- Rear half of an advertising screen's housing, and its mount on a robot's column. 4,000 a year.
- Datum: centre of the glass face; x across, y up, z forward.
- Front half: same 362 × 650 mm rounded outline, ending at z = −17. Eight posts for 2.9 mm screws at x = ±171, y = 210, 50, −165 and −250. At y = 210 and −165 a steel bar, 352 × 30 × 1.5 mm, carries the display; its ends are let into the posts, flush at z = −17, and this part clamps them.
- Column: flat seat at z = −27, about 195 mm wide. Four M4 screws at x = ±80, y = −168 and 194.5. They run horizontally, 3 degrees off the screen's normal, because the screen leans back.
- Cable openings in the column, 30 mm, at x = 0, y = −264 and 137. A 14 mm hole at x = 0, y = −219, where the column's cover was fed in its mould.
- Two button pods grip this part at its sides, in a 2.4 mm gap behind z = −17.2. Screws at x = ±189, y = 123 and 167; a lead enters each at (±177, 145).
- Load: about 4.5 kg of screen, plus knocks from guests.
- The column hides the middle of its rear face; the sides can be reached from behind.

The part goes on the column first, and the rest of the screen is then screwed to it from behind, beside the column. It is a shallow ABS tray, 9.8 mm deep with 2.4 mm walls. Injection moulding gives the many seats in one shot.

The weight is only 45 N over four column screws, but a knock asks more. A shove of 200 N on one side edge acts 83 mm outside the column's seat. If the floor took it alone, over the 460 mm between the end posts, it would see 200 × 83 / (460 × 2.4² / 6) = 38 MPa, and ABS yields near 40. The front half stiffens it, but there is little to spare, so the first samples are to be pushed there with 200 N.

Fit matters as much. Each column screw has an 11 mm pad tilted 3 degrees, and its head sits square although the screen leans. The holes are 5 mm for M4, which allows some adjustment.

The eight housing screws sit in 6.4 mm cups with 2.2 mm floors, so their heads stay below the seat on the column. Four ears, 2.4 mm thick, reach out to x = ±193 and fill the gap in the pods. Two 30 mm openings match the column's, a 14 mm one lies over its feed hole, and notches at the pods pass the button leads. A 12 mm hole in the middle is where the mould feeds. It is drilled out so that no stub holds the part off the column.

CAD program (build123d, mm):

```python
"""Screen back, drawn from the centre of the glass face.
The column's holes and seat are given in the robot's frame, with y rearward and z up from the floor; on_screen brings them over."""

import math
from build123d import *

SKIN = 2.4
DRAFT = math.tan(math.radians(0.75))
SHUT_OFF = math.tan(math.radians(5))  # where a mould's cavity shuts on its core
CLEAR = {3: 3.4, 4: 4.5, 5: 5.5, 6: 6.6}  # ISO 273 clearance holes
SIDES = (1, -1)
UPRIGHT_X = 70
CORE_X = 10
SCREEN_SCREW_X = UPRIGHT_X + CORE_X
SCREEN_SCREW_ZS = (596, 958)
SCREEN, SCREEN_ROUND, SCREEN_SEAM, SCREEN_T, SCREEN_TILT = (181, 325), 95, 17, 27, 3
SCREEN_AT = Pos(0, -276.5, 765) * Rot(90 - SCREEN_TILT, 0, 0)
BEZEL_SCREW_X = 171
BAR_VS = (210, -165)
BEZEL_SCREWS = [(s * BEZEL_SCREW_X, v) for v in (*BAR_VS, 50, -250) for s in SIDES]
POD_AT = (177, 145)
POD_SCREW = (12, 22)
X, Y, Z = Vector(1, 0, 0), Vector(0, 1, 0), Vector(0, 0, 1)
CUT = Mode.SUBTRACT


def block(x0, x1, y0, y1, z0, z1):
    return Solid.make_box(abs(x1 - x0), abs(y1 - y0), abs(z1 - z0), Plane(origin=(min(x0, x1), min(y0, y1), min(z0, z1))))


def rod(at, way, length, d, taper=0.0):
    """A round bar from at along way; taper widens it as it goes."""
    plane = Plane(origin=at, z_dir=way)
    return Solid.make_cone(d / 2, d / 2 + taper * length, length, plane) if taper else Solid.make_cylinder(d / 2, length, plane)


def notch(at, way, depth, size, grow=0.0):
    """A notch in a moulding's rim, with its floor at that point; its sides lean open along way, so that the mould shuts on a slope."""
    return Solid.make_loft([Wire.make_rect(*(v + 2 * (grow + rise * SHUT_OFF) for v in size), Plane(Vector(at) + way * rise)) for rise in (-grow, depth)], ruled=True)


def pair(x, *rest):
    return [(s * x, *rest) for s in SIDES]


def steps(a, b, count):
    return [a + (b - a) * k / count for k in range(count + 1)]


def bow(half, depth, n, lean=0.0, count=24):
    """Points of half a superellipse, from (half, 0) over (0, depth); its sides lean in for draft."""
    points = []
    for angle in steps(0, math.pi, count):
        c, s = math.cos(angle), abs(math.sin(angle))
        r = (abs(c) ** n + s ** n) ** (-1 / n)
        points.append(((half - lean * depth * r * s) * r * c, depth * r * s))
    return points


def spline(points, way=None, lean=0.0):
    """A smooth edge through points; with way, it leaves along way and comes back against it."""
    ends = way and [(way * s - X * lean) * (points[1] - points[0]).length for s in SIDES]
    return Edge.make_spline(points, ends, parameters=list(range(len(points))), scale=False)


def channel(outer, inner):
    return Wire([outer, Edge.make_line(outer @ 1, inner @ 1), inner, Edge.make_line(inner @ 0, outer @ 0)])


def oval(size, n, cap=None):
    """Outline of a full oval as a function of inset and height; with cap, only its two ends are curved, so deep."""
    def outline(inset, z):
        straight = size[1] - cap if cap else 0
        points = bow(size[0] - inset, size[1] - straight - inset, n)
        top, low = (spline([Vector(u, s * (straight + v), z) for u, v in points], Y * s) for s in SIDES)
        return channel(top, low) if cap else Wire([top, low])
    return outline


def rounding(start, end, count=5):
    """Stations (inset, z) of a quarter ellipse that leaves start level and meets end all but upright."""
    last = math.radians(84)
    return [(start[0] + (end[0] - start[0]) * math.sin(a) / math.sin(last), start[1] + (end[1] - start[1]) * (1 - math.cos(a)) / (1 - math.cos(last))) for a in steps(0, last, count)]


def swept(outline, *runs, ring=False):
    """A section carried round an outline. It passes through stations (inset, z); a list of stations is a smooth curve.
    Flat faces close it at its first and last station, unless it is a ring."""
    runs = [run if isinstance(run, list) else [run] for run in runs]
    joints = [(a[-1], b[0]) for a, b in zip(runs, runs[1:] + runs[:ring]) if math.dist(a[-1], b[0]) > 1e-6]
    faces = [f for run in runs + joints if len(run) > 1 for f in Shell.make_loft([outline(*s) for s in run], ruled=len(run) == 2).faces()]
    solid = Solid(Shell(faces + ([] if ring else [Face(outline(*runs[0][0])), Face(outline(*runs[-1][-1]))])))
    return solid.fix() if solid.volume > 0 else Solid(solid.wrapped.Reversed()).fix()


screen_outline = oval(SCREEN, 3, SCREEN_ROUND)


def recess_y(z, depth=0.0):
    """y of the column's seat at height z, or of a plane so deep behind it, in the robot's frame."""
    floor = Plane(SCREEN_AT * Pos(0, 0, -SCREEN_T - depth))
    return floor.origin.Y + (z - floor.origin.Z) * math.tan(math.radians(SCREEN_TILT))


SPRUE_Z = 545
SCREEN_WAYS = [(0, 500, 30), (0, 900, 30), (0, SPRUE_Z, 14)]  # openings in the column: x, height above the floor, diameter


def button_notches(grow=0.0):
    """Ways for the pod buttons' leads."""
    return [notch((x, y, -SCREEN_SEAM - 5), Z, 6, (12, 8), grow) for x, y in pair(*POD_AT)]


def back_body(inset):
    return swept(screen_outline, rounding((10, inset - SCREEN_T), (inset, -SCREEN_SEAM - 0.2)), *[(inset - 0.1, 1 - SCREEN_SEAM)] * bool(inset))


def on_screen(x, y, z):
    return (SCREEN_AT.inverse() * Pos(x, y, z)).position


POD_SCREWS = [(s * (POD_AT[0] + POD_SCREW[0]), POD_AT[1] + t * POD_SCREW[1]) for s in SIDES for t in SIDES]
SCREEN_SCREWS = [(s * SCREEN_SCREW_X, recess_y(z, -3.6), z) for z in SCREEN_SCREW_ZS for s in SIDES]
BACK_SPRUE, BACK_SPRUE_D = (0, 0, -SCREEN_T), 12  # drilled out, so that no stub stands between this part and the column

rearward = on_screen(0, 1, 0) - on_screen(0, 0, 0)
with BuildPart() as back:
    add(back_body(0) - back_body(SKIN))
    add([rod((x, y, -SCREEN_SEAM), -Z, SCREEN_T - SCREEN_SEAM - 1.4, 10.2, DRAFT) for x, y in BEZEL_SCREWS])
    for x, y in POD_SCREWS:  # ears for the pods
        add([block(math.copysign(179.6, x), x + math.copysign(4, x), y - 10, y + 10, -SCREEN_SEAM - 0.2, -SCREEN_SEAM - 2.6)])
    add([rod(on_screen(*at), rearward, 2.4, 11) for at in SCREEN_SCREWS])
    add([rod((x, y, -SCREEN_SEAM - 2.2), -Z, 12, 6.4, DRAFT) for x, y in BEZEL_SCREWS], mode=CUT)
    add([rod((x, y, -SCREEN_SEAM), -Z, 4, CLEAR[3]) for x, y in BEZEL_SCREWS + POD_SCREWS], mode=CUT)
    add([rod((p.X, p.Y, -20), -Z, 10, 5) for p in (on_screen(*at) for at in SCREEN_SCREWS)], mode=CUT)
    add([rod((x, on_screen(x, recess_y(z), z).Y, -20), -Z, 10, d) for x, z, d in SCREEN_WAYS], mode=CUT)
    add([*button_notches(), rod(BACK_SPRUE, Z, SKIN, BACK_SPRUE_D)], mode=CUT)

result = back.part
```
